A cast cap closes the tip of a welding robot's forearm, where a toothed belt runs from the arm into the cap. Behind the cap is a seam that grinding dust must not pass.

Take y = 0 at the cap's screwed joint, y upward to the cap's crown, and z across:
- The two seam faces stand 1 mm apart when the cap is screwed down.
- They span z = −35 to 56 at y = 0, and reach y = 24, with their upper corners rounded off.
- The belt's opening in the arm spans z = −17 to 33 and y = 0 to 17; the one in the cap is up to 2 mm larger.
- The cap comes down along y, so it slides past the arm's face.

No pressure, no oil bath. 800 a year.

The cap slides across the seam as it goes on, so a loose gasket would be dragged out of place. I use self-adhesive closed-cell foam, stuck to the arm's face first. At 1.5 mm thick it is squeezed to the 1 mm gap, by a third, which also takes up unevenness between two castings.

The shape is an arch round the belt. Its inner edge runs from z = −19 to 35 and up to y = 19, 2 mm outside the arm's opening along its straight sides. Its 8 mm corner radii lap the opening's square corners by up to 0.5 mm, but they begin at y = 11 and the belt reaches only y = 4.5, so the belt cannot touch it. The legs are 15 and about 20 mm wide, and the bar over the belt is 4.5 mm, which is what the face leaves there. The outer corners have 14 mm radii to stay under the cap's rounded crown.

A steel-rule die cuts it in one stroke from sheet.

CAD program (FreeCAD, mm):

```python
"""Cap gasket. The brief's y = 0 is x = -98 here, and x falls toward the crown; y is the brief's z. The face at z = 0 sticks to the arm."""

import FreeCAD as App
import Part
from FreeCAD import Vector

FOAM = (1.5, 1)
FORE_FACE = -122
CAP_JOINT = -98
CAP_TOP = -123


def upright_edges(shape, x):
    """The edges through the foam's thickness at x."""
    return [
        e for e in shape.Edges
        if abs(e.CenterOfMass.x - x) < 1e-4 and abs(e.CenterOfMass.z - FOAM[0] / 2) < 1e-4
    ]


outer, inner = FORE_FACE + 0.5, CAP_TOP + 6

outline = [
    (outer, -31),
    (CAP_JOINT, -34),
    (CAP_JOINT, -19),
    (inner, -19),
    (inner, 35),
    (CAP_JOINT, 35),
    (CAP_JOINT, 55.5),
    (outer, 52),
]
points = [Vector(x, y, 0) for x, y in outline]
gasket = Part.Face(Part.makePolygon(points + points[:1])).extrude(Vector(0, 0, FOAM[0]))
gasket = gasket.makeFillet(14, upright_edges(gasket, outer))
gasket = gasket.makeFillet(8, upright_edges(gasket, inner))

result = gasket
Part.show(result)
```
